We need a small fork to carry the pivot of a stool's height lever. It is welded to the floor of a steel dish, 29 mm from the dish's axis. A socket of 16 mm radius stands on that axis, and the floor is flat out to 35 mm. The lever is a 10 mm round rod on a 5 mm pin, with the pin's axis 11 mm above the floor. It swings from 14° below level, on the side away from the axis, to 1° above. Pressing the valve takes 120 N at one end of the lever and 20 N of lift at the other, so the pivot is pulled upward with 140 N. 20,000 go out every year.

A load of 140 N is little for steel, so the fork is sized by the lever and by welding. It is a U of 1.5 mm DC01, a soft sheet that bends tightly and welds well, made in a progressive die.

The cheeks are 10.5 mm apart, leaving the 10 mm rod 0.25 mm at each side. Their 5.2 mm holes sit 11 mm up, and the tops are rounded about them at 6 mm radius. The bearing pressure is 140 / (2 x 1.5 x 5) = 9 MPa.

It is 12 mm long, so it stands between 23 and 35 mm from the axis: clear of the socket by 7 mm, and still on the flat of the floor. With the lever at its steepest, the rod passes almost 3 mm above the fork's own floor.

The holes are pierced in the flat strip, well clear of the bends.

CAD program (CadQuery, mm):

```python
"""Clevis."""

import cadquery as cq

PLATE_T = 3
DISH_DEPTH = 20
PIVOT_Z = -6
PIVOT_HOLE = 5.2
CLEVIS_T = 1.5
CLEVIS_GAP = 10.5
CLEVIS_W = 12

FLOOR_TOP = PLATE_T - DISH_DEPTH

CLEVIS_EYE, CLEVIS_HALF = PIVOT_Z - FLOOR_TOP, CLEVIS_GAP / 2 + CLEVIS_T

# A U of sheet along Y that stands on z = 0, bent at a radius of one thickness
gap = (
    cq.Workplane("XY", origin=(0, 0, CLEVIS_T))
    .box(CLEVIS_GAP, 2 * CLEVIS_W, CLEVIS_EYE + CLEVIS_W / 2, centered=(True, True, False))
    .faces("<Z")
    .edges("|Y")
    .fillet(CLEVIS_T)
)

clevis = (
    cq.Workplane("YZ")
    .moveTo(-CLEVIS_W / 2, 0)
    .lineTo(CLEVIS_W / 2, 0)
    .lineTo(CLEVIS_W / 2, CLEVIS_EYE)
    .threePointArc((0, CLEVIS_EYE + CLEVIS_W / 2), (-CLEVIS_W / 2, CLEVIS_EYE))
    .close()
    .extrude(CLEVIS_HALF, both=True)
    .faces("<Z")
    .edges("|Y")
    .fillet(2 * CLEVIS_T)
    .cut(gap)
    .cut(
        cq.Workplane("YZ")
        .center(0, CLEVIS_EYE)
        .circle(PIVOT_HOLE / 2)
        .extrude(CLEVIS_W, both=True)
    )
)

result = clevis
```
